- Two upright rods guide each sprung drive wheel of an indoor robot that weighs 62.5 kg filled. 2,000 rods a year.
- Datum: the outer face of the lower end block, heights upward.
- The end blocks are 12 mm thick, their outer faces at 0 and 139 mm. Each holds the rod in a seat 12.08 mm across; the seats' floors lie at 6 and 133 mm.
- An M6 x 25 countersunk screw comes through each block into the rod, its head flush with the outer face.
- Two linear ball bushes for a 12 mm shaft run on the rod, 42 mm between centres, 14 mm down and 10 mm up from rest.
- Each bush presses sideways with up to 320 N.
- The rod stands beside the tyre, in splash water and dirt.

Balls run straight on this rod, so its skin must be hard, while both ends need threads. Case-hardened, ground shafting gives both: a hard surface, and a soft core that takes a tap. Hard chrome protects it from the tyre's spray.

I cut it to 127 mm, the distance between the seats' floors, so the screws clamp the blocks against its faced ends. A 25 mm screw passes 6 mm of block and enters 19 mm; I tap 21 mm deep so that it can't bottom. Chamfers of 1 mm lead the ends into seats and bushes.

The free span is 115 mm. Even 320 N at its middle, taken on the bored section, gives 320 × 115 / 4 / 159 mm³ = 58 MPa, and the rod bends by about 0.05 mm. The ball bushes set the diameter, and strength is no issue.

CAD program (OpenSCAD, mm):

```openscad
// Guide rod. z = 0 is its lower end, 6 mm above the brief's datum.

$fn = 96;

PITCH = 1;  // M6
WHEEL_D = 165;
AXLE_Z = WHEEL_D / 2;
BOX_LOW = 39 - AXLE_Z;
TOWER_TOP = 95.5;
BLOCK_T = 12;
ROD_SEAT = 6;
ROD_D = 12;
ROD_L = TOWER_TOP - BOX_LOW - 2 * (BLOCK_T - ROD_SEAT);
ROD_THREAD = 21;
ROD_CHAMFER = 1;
eps = 0.01;

// What drill and tap take out below z = 0: the thread, three pitches more, and the point.
module tapped(d, pitch, deep) {
    core = (d - pitch) / 2;
    end = deep + 3 * pitch;
    rotate_extrude()
        polygon([
            [0, eps], [d / 2, eps], [d / 2, -deep], [core, -deep],
            [core, -end], [0, -end - core / tan(70)]
        ]);
}

// A cylinder on z = 0 with both rims chamfered.
module rod(d, l, c) {
    rotate_extrude()
        polygon([
            [0, 0], [d / 2 - c, 0], [d / 2, c],
            [d / 2, l - c], [d / 2 - c, l], [0, l]
        ]);
}

difference() {
    rod(ROD_D, ROD_L, ROD_CHAMFER);
    translate([0, 0, ROD_L]) tapped(6, PITCH, ROD_THREAD);
    rotate([180, 0, 0]) tapped(6, PITCH, ROD_THREAD);
}
```
